- Closes the open side of a slide in an exoskeleton's thigh, so that the knee bar cannot leave it toward the wearer's leg.
- Datum: the lock pin's axis on the slide's centreline; x runs toward the knee.
- The slide's lining reaches from x = -40 to its mouth at x = 46. The beam round it is 24 mm wide.
- Four M4 screws hold the plate: at x = -32, 17.5 mm either side of the centreline, and at x = 38, 14.5 mm either side.
- The bar is 16 mm wide. A groove in its face, 7 mm wide, takes the tip of an M3 screw that this plate must carry at the datum; the screw ends the bar's travel.
- Worst load: about 2 kN from the bar near the mouth, pushing the plate off.
- Outdoors, rain and dust.
- 240 a year.

The 2 kN decides the plate. Its nearest screws are 29 mm apart and the bar spreads the load over 16 mm, so the middle sees 1 kN × 10.5 mm = 10.5 N m. The strip between the last window and the mouth is 21 mm wide. At 3.04 mm thick it has 32 mm³, which gives about 325 MPa. That is too much for 6061 (276 MPa at yield), so it is 7075-T6 (503 MPa).

A flat plate suits laser cutting; only the M3 hole is then drilled and tapped, with six pitches of thread in the thickness. The outline is 86 mm long. It widens to 45 and 38 mm round the screw pairs and narrows to the beam's 24 mm between them. Two windows, 26 × 11 and 18 × 11 mm, take out about 4 g where the load is low. Tumbling takes off the burrs and anodising protects it from rain.

The model, in CadQuery:

```python
"""Thigh cover."""

import cadquery as cq

SIDES = (-1, 1)
CLEAR = {3: 3.4, 4: 4.5, 5: 5.5, 6: 6.6}
BEAM_W = 24
CELL_R = 4.2
STOP_SCREW = 3
CARRIER_FROM = -40
CARRIER_TO = 46
SHELL_EAR, MOUTH_EAR, EAR_BLEND = (-32, 17.5, 5, 3), (38, 14.5, 4.5, 11), 7  # x, y and radius of the plate's ears, which all have clearance holes, and the thickness of the beam's ears behind them (not used here); the second pair holds the cover where the bar bears on it
COVER_T = 3.04
COVER_WINDOWS = [(-20, 0, 26, 11), (16, 0, 18, 11)]
SHELL_EARS, MOUTH_EARS = [[(x, side * y) for side in SIDES] for x, y, *_ in (SHELL_EAR, MOUTH_EAR)]
EARS = SHELL_EARS + MOUTH_EARS


def both_sides(half):
    """An outline that is symmetric about x, from its corners on one side."""
    return half + [(x, -y, radius) for x, y, radius in half[::-1]]


def carrier_cover(outline, windows):
    cover = cq.Workplane("XY").polyline([c[:2] for c in outline]).close().extrude(COVER_T / 2, both=True)
    for x, y, radius in outline:
        cover = cover.edges(cq.selectors.NearestToPointSelector((x, y, 0))).fillet(radius)
    cover = cover.faces(">Z").workplane(origin=(0, 0, 0)).pushPoints(EARS).hole(CLEAR[4])
    cover = cover.faces(">Z").workplane(origin=(0, 0, 0)).pushPoints([(0, 0)]).hole(STOP_SCREW)  # tapped
    for x, y, length, width in windows:
        cover = cover.cut(cq.Workplane("XY").center(x, y).box(length, width, COVER_T).edges("|Z").fillet(CELL_R))
    return cover


(x0, y0, r0, _), (x1, y1, r1, _) = SHELL_EAR, MOUTH_EAR
waist = BEAM_W / 2

result = carrier_cover(
    both_sides([
        (CARRIER_FROM, y0 + r0, r0),
        (x0 + 2 * r0, y0 + r0, r0),
        (x0 + 4 * r0, waist, EAR_BLEND),
        (x1 - 4 * r1, waist, EAR_BLEND),
        (x1 - 2 * r1, y1 + r1, r1),
        (CARRIER_TO, y1 + r1, r1),
    ]),
    COVER_WINDOWS,
)
```
